- The job: close a robot's hollow right thigh on the side toward the pelvis, limit the hip's swing and pass the leg's motion to a rocker.
- Datum: hip axis on the joint face with the outer half; y rearward, z up, v toward the pelvis. Millimetres.
- A 5 rod at (0, 0); the pelvis boss round it ends at v 11.2.
- A fixed 4 rod at (-8.5, -7.5) enters the thigh, which may swing 12 degrees each way. On it turns a link sleeve, 6.6 across up to v 2 and 6.4 from there to 5.5. The link's bar, 3.4 wide and from v -2 to 2, runs down through the thigh and out below the knee.
- Rocker fork, 5.4 open, at (8, 0), v 18; it takes 10 N.
- Knee at (0, -42) on a 7 boss; the shin's cheek starts at v 12.5.
- Outer half: 4.4 screw posts at (-15.5, -29.5) and (8.5, -12.5), standing 1.5 past the joint; screw heads 4.2.
- Two 0.9 leads arrive near (2, -8) and leave below the knee.
- Hip torque test 0.34 N m; 100,000 a year.

Most of this half's work is at the hip, so I start there. A flat at v 11 runs against the pelvis boss with 0.2 of play. The fixed 4 mm rod passes through a curved slot 4.5 wide, whose ends stop the swing at about 12 degrees. The torque test puts 0.34 / 0.0113 = 30 N on an end, about 4 MPa on a 1.7 wall.

A 5 mm peg reaches to v 20.5, through the fork. Its 10 N act 7 mm from the root, which is only about 6 MPa, so it can be moulded on. A 2 mm core keeps it from sinking.

Two curved ribs run 0.3 beside the sleeve's path and hold the link in line with the slot while the rod is pushed in; the hip bore has a funnel for the same reason. The leads get a 3 mm hole close to the hip axis, where they move least. The screw heads sit in wells.

All of it draws in one direction, as an ABS injection moulding.

The model, in FreeCAD:

```python
"""Right thigh inner."""

import math
import FreeCAD as App
import Part
from FreeCAD import Vector

X, Y, Z = Vector(1, 0, 0), Vector(0, 1, 0), Vector(0, 0, 1)
WALL = 1.7
DRAFT = math.tan(math.radians(2))
PIN_DRAFT = math.tan(math.radians(0.7))
RIB = 1.2
PLAY = 0.2  # between moulded pieces that move
OVERRUN = 2  # a body runs this far past its parting before it is trimmed
CLEAR_D = 2.5
POST_D, WELL_D, WELL_BOSS_D = 4.4, 4.6, 7
SPIGOT, WELL_FLOOR = 1.5, 1.5
THIGH_L = 42
SWING = 12
KNEE_R = 9.5
KNUCKLE_R = 8.6
KNUCKLE_HALF = 12.3
THIGH = ([(-42, -25, 8, 17), (-34, -25.5, 11, 17.8), (-20, -21.5, 15.5, 17), (-5, -15.5, 16, 14), (4, -9.5, 13, 11.5), (8.3, -4, 9, 7), (9.5, -0.5, 5, 3)], (0.8, 0.78, 0.5))
THIGH_HEM = [(-40, -26.5), (-25.5, -33.5), (-19, -37.5), (30, -37.5), (30, -60), (-40, -60)]
THIGH_SCOOP, THIGH_FLAT = [(-30, -13), (-12, -17), (30, -17), (30, 20), (-30, 20)], 11
THIGH_SCREWS = [(-15.5, -29.5), (8.5, -12.5)]
KNUCKLE_NECK, KNUCKLE_SKIRT = [(-15, -45), (-2, -45), (7.4, -41.5), (7.4, -30), (-15, -30)], (-15.3, -13.3, -48.6, -36)
LINK = (-8.5, -7.5)  # from hip and knee to the pins of the link that keeps the sole level
LINK_T = 4
LINK_SLEEVE_D = 6.6
FUNNEL = 0.6
ROD_D = 5
LINK_ROD_D = 4
ROCKER_PEG, ROCKER_PEG_D, ROCKER_PEG_END = (8, 0), 5, 20.5
THIGH_WIRE_HOLE, THIGH_WIRE_D = (1.5, -8), 3


def spot(u, z, v=0.0):
    """The point u across, z up and v along the pull, which is X."""
    return Vector(v, u, z)


def inset(outline, by):
    """An outline with every side moved inward."""
    turn = math.copysign(1, sum(a[0] * b[1] - a[1] * b[0] for a, b in zip(outline, [*outline[1:], outline[0]])))
    points, moved = [Vector(p[0], p[1], 0) for p in outline], []
    for k, point in enumerate(points):
        a, b = (Z.cross(side).normalize() * turn for side in (point - points[k - 1], points[(k + 1) % len(points)] - point))
        corner = point + (a + b) * (by / (1 + a.dot(b)))
        moved.append((corner.x, corner.y))
    return moved


def oblong(u0, u1, z0, z1):
    return [(u0, z0), (u1, z0), (u1, z1), (u0, z1)]


def tiers(outline, steps):
    """A loft along the pull through an outline that is inset at each step (v, inset)."""
    wires = []
    for v, by in steps:
        points = [spot(u, z, v) for u, z in inset(outline, by)]
        wires.append(Part.makePolygon(points + [points[0]]))
    return Part.makeLoft(wires, True, True)


def prism(outline, v0, v1, draft=PIN_DRAFT, wall=0.0):
    """An outline drawn from v0 to v1; it narrows on the way by its draft."""
    return tiers(outline, [(v0, wall), (v1, wall + abs(v1 - v0) * draft)])


def turned(profile, at, seam=Z):
    """A profile of (radius, height) revolved about an axis along the pull."""
    origin = spot(*at)
    points = [origin + seam * r + X * h for r, h in profile]
    return Part.Face(Part.makePolygon(points + [points[0]])).revolve(origin, X, 360)


def rod(at, d, v0, v1, draft=0.0, seam=Z):
    """A round bar along the pull, d across at v0; it widens on the way by its draft."""
    return turned([(0, v0), (d / 2, v0), (d / 2 + abs(v1 - v0) * draft, v1), (0, v1)], at, seam)


def funnelled(at, d, mouth, end, funnel=FUNNEL):
    """A hole along the pull with a lead-in at its mouth."""
    way = math.copysign(1, end - mouth)
    return turned([(0, mouth - way * 0.1), (d / 2 + funnel + 0.1, mouth - way * 0.1), (d / 2, mouth + way * funnel), (d / 2, end), (0, end)], at)


def behind(v=0.0, size=200):
    """All that lies on the other half's side of the parting."""
    return Part.makeBox(size, size, size, Vector(v - size, -size / 2, -130))


def flowing(rows, count):
    """Rows on smooth curves that pass through the given ones and never overshoot them."""
    steps = [math.dist(a[:4], b[:4]) for a, b in zip(rows, rows[1:])]
    rates = [[(q - p) / h for p, q in zip(a, b)] for a, b, h in zip(rows, rows[1:], steps)]
    slopes = [rates[0], *([2 * p * q / (p + q) if p * q > 0 else 0 for p, q in zip(a, b)] for a, b in zip(rates, rates[1:])), rates[-1]]
    out = []
    for i in range(count):
        s, k = i * sum(steps) / (count - 1), 0
        while k < len(steps) - 1 and s > steps[k]:
            s, k = s - steps[k], k + 1
        t, h = s / steps[k], steps[k]
        out.append([(1 + 2 * t) * (1 - t) ** 2 * a + t * (1 - t) ** 2 * h * p + t * t * (3 - 2 * t) * b + t * t * (t - 1) * h * q for a, b, p, q in zip(rows[k], rows[k + 1], slopes[k], slopes[k + 1])])
    return out


def row_at(rows, z):
    a, b = next(((a, b) for a, b in zip(rows, rows[1:]) if z <= b[0]), rows[-2:])
    t = min(max((z - a[0]) / (b[0] - a[0]), 0), 1)
    return [z, *(p + (q - p) * t for p, q in zip(a[1:], b[1:]))]


def row_inside(rows, z, wall):
    """The sizes at z of the surface that lies a wall's thickness inside the rows."""
    near = [(row_at(rows, z + wall * math.sin(k * math.pi / 24)), wall * math.cos(k * math.pi / 24)) for k in range(-12, 13)]
    return [z, max(r[1] + w for r, w in near), min(r[2] - w for r, w in near), min(r[3] - w for r, w in near)]


def section(row, form, lean):
    """One round half section, with form = (fullness, fullness, place of the crown)."""
    z, u0, u1, high, tilt = row
    past, lean = OVERRUN + 1, min(lean, 0.2 * (u1 - u0) / high)

    def place(u, v):
        return spot(u, z + tilt * v, v)

    def low(v):
        return place(u0 + lean * v, v)

    def far(v):
        return place(u1 - lean * v, v)

    k0, k1, crown = form[0], form[1], u0 + (u1 - u0) * form[2]

    def top(u, k):
        return place(crown + (u - crown) * k, high)

    poles = [low(-past), low(-past / 2), low(0), low(high * k0), top(u0 + lean * high, k0), top(crown, 0), top(u1 - lean * high, k1), far(high * k1), far(0), far(-past / 2), far(-past)]
    curve = Part.BSplineCurve()
    curve.buildFromPolesMultsKnots(poles, [4, 1, 1, 1, 1, 1, 1, 1, 4], [0, 0.5, 1, 2, 3, 4, 5, 5.5, 6], False, 3)
    return Part.Wire([curve.toShape(), Part.LineSegment(poles[-1], poles[0]).toShape()])


def body(shape, wall=0.0):
    """One half of a sculpted body, or with wall the room inside it.

    shape is (rows, form); a row is (z, u0, u1, depth).
    """
    given, form = shape
    rows = [[*row, DRAFT * (1 - 2 * k / (len(given) - 1))] for k, row in enumerate(given)]
    fine = flowing(rows, 80)
    z0, z1 = rows[0][0] + wall, rows[-1][0] - wall
    if wall:
        levels = [z0, *(r[0] for r in fine[1:-1] if z0 + 0.4 < r[0] < z1 - 0.4), z1]
        tilts = [row_at(fine, z + wall * (2 * (z - z0) / (z1 - z0) - 1))[4] for z in levels]
        fine = [[*row_inside(fine, z, wall), tilt] for z, tilt in zip(levels, tilts)]
    rows = flowing(fine, 14)
    wires = []
    for k, row in enumerate(rows):
        steep = max(math.hypot(1, max(abs(b[1] - a[1]), abs(b[2] - a[2])) / (b[0] - a[0])) for a, b in zip(rows[max(k - 1, 0):], rows[max(k, 1):k + 2]))
        wires.append(section(row, form, DRAFT * min(steep, 3)))
    return Part.makeLoft(wires, True, False, False, 8).cut(behind(-OVERRUN))


def well_boss(at, v=0.0):
    """The boss round a screw's well, with the socket that takes a post."""
    r = POST_D / 2 + 0.1
    return turned([(0, v + SPIGOT), (r, v + SPIGOT), (r, v + 0.3), (r + 0.2, v), (WELL_BOSS_D / 2, v), (WELL_BOSS_D / 2 + 45 * PIN_DRAFT, v + 45), (0, v + 45)], at)


def well(at, v=0.0):
    seat = v + SPIGOT + WELL_FLOOR
    return turned([(0, v), (CLEAR_D / 2, v), (CLEAR_D / 2, seat), (WELL_D / 2, seat), (WELL_D / 2 + 45 * PIN_DRAFT, seat + 45), (0, seat + 45)], at)


def disc(at, r, r_top, v_base, v_rim, v_top, wall):
    """A round boss with a conical shoulder."""
    return turned([(0, v_base), (r - wall + (v_rim - v_base) * DRAFT, v_base), (r - wall, v_rim - wall / 2), (r_top - wall / 2, v_top - wall), (0, v_top - wall)], at)


def thigh_skin(wall):
    """The outer body, or with wall the room inside it."""
    knee = (0, -THIGH_L)
    cuts = [
        prism(THIGH_HEM, -5, 25, -DRAFT, -wall),
        rod(knee, 2 * (KNEE_R + 0.5 + wall), KNUCKLE_HALF - wall, 25, DRAFT, seam=-Z),
        tiers(THIGH_SCOOP, [(THIGH_FLAT - wall, -wall / 2), (THIGH_FLAT + 9 - wall, -wall / 2 - 5)]),
    ]
    knuckle = disc(knee, KNUCKLE_R - 0.5, KNUCKLE_R - 1.5, -OVERRUN, KNUCKLE_HALF - 1 - wall, KNUCKLE_HALF, wall)
    return body(THIGH, wall).cut(cuts).fuse([knuckle, prism(KNUCKLE_NECK, -OVERRUN, KNUCKLE_HALF - wall, wall=wall)])


def link_arc(out, width, angles, v0, draft=0.0):
    """A band about the hip, out from the path of the link's sleeve and between two angles from its middle; it runs from v0 through the wall."""
    reach, way = math.hypot(*LINK) + out, math.degrees(math.atan2(LINK[1], LINK[0]))
    a0, a1 = (math.radians(way + angle) for angle in angles)
    middle = (a0 + a1) / 2
    wires = []
    for v, wide in ((v0, width), (20, width + 2 * (20 - v0) * draft)):
        half = wide / 2

        def polar(r, a):
            return spot(r * math.cos(a), r * math.sin(a), v)

        tip0 = polar(reach, a0) + Vector(0, math.sin(a0), -math.cos(a0)) * half
        tip1 = polar(reach, a1) + Vector(0, -math.sin(a1), math.cos(a1)) * half
        arcs = [
            Part.Arc(polar(reach + half, a0), polar(reach + half, middle), polar(reach + half, a1)),
            Part.Arc(polar(reach + half, a1), tip1, polar(reach - half, a1)),
            Part.Arc(polar(reach - half, a1), polar(reach - half, middle), polar(reach - half, a0)),
            Part.Arc(polar(reach - half, a0), tip0, polar(reach + half, a0)),
        ]
        wires.append(Part.Wire([arc.toShape() for arc in arcs]))
    return Part.makeLoft(wires, True, True)


def swing_slot():
    """The link rod passes through it, and its ends are the hip's stops."""
    half = SWING - math.degrees(PLAY / math.hypot(*LINK))
    return link_arc(0, LINK_ROD_D + 2 * PLAY + 0.1, (-half, half), THIGH_FLAT - WALL - 1)


def make_thigh_inner():
    """The thigh turns on the hip rod above and on the shin's knee bosses below. Curved ribs keep the link's sleeve in line with the slot."""
    hip, knee = (0, 0), (0, -THIGH_L)
    beside = LINK_T / 2 + PLAY
    guide = (LINK_SLEEVE_D + RIB) / 2 + PLAY

    # ribs and bosses, which end at the wall
    inside = [well_boss(at) for at in THIGH_SCREWS]
    inside += [rod(hip, ROD_D + 3.2, 0, 20, PIN_DRAFT), rod(knee, WELL_BOSS_D + 2.8, 0, 20, PIN_DRAFT)]
    inside += [link_arc(-guide, RIB, (-16, 16), beside, PIN_DRAFT), link_arc(guide, RIB, (-2, 16), beside, PIN_DRAFT)]

    raised = [
        prism(oblong(*KNUCKLE_SKIRT), 0, KNUCKLE_HALF - 0.3),
        rod(ROCKER_PEG, ROCKER_PEG_D, ROCKER_PEG_END, THIGH_FLAT - 1, PIN_DRAFT),
    ]

    # openings that reach the parting
    notches = [
        prism(oblong(-13, 5, -THIGH_L - 10, -THIGH_L - 1), -3, LINK_T / 2 + 1.4).cut(rod(knee, WELL_BOSS_D + 4, -4, 20)),  # stays clear of the knee's boss
        rod(ROCKER_PEG, 2, 6, ROCKER_PEG_END - 1.5, -PIN_DRAFT),  # cores the peg
    ]

    # holes through wall and bosses
    bores = [
        rod(hip, ROD_D + 0.15, -1, 20, PIN_DRAFT * 0.8),
        rod(knee, WELL_BOSS_D + 0.25, -1, 20, PIN_DRAFT),
        swing_slot(),
        rod(THIGH_WIRE_HOLE, THIGH_WIRE_D, 6, 20),
        funnelled(hip, ROD_D, THIGH_FLAT, 8),
    ]

    room = thigh_skin(WALL).fuse(behind()).cut(inside)
    half = thigh_skin(0).cut(room).fuse(raised)
    for hole in [*notches, *bores, *(well(at) for at in THIGH_SCREWS)]:
        half = half.cut(hole)
    return half.removeSplitter()


result = make_thigh_inner()
Part.show(result)
```
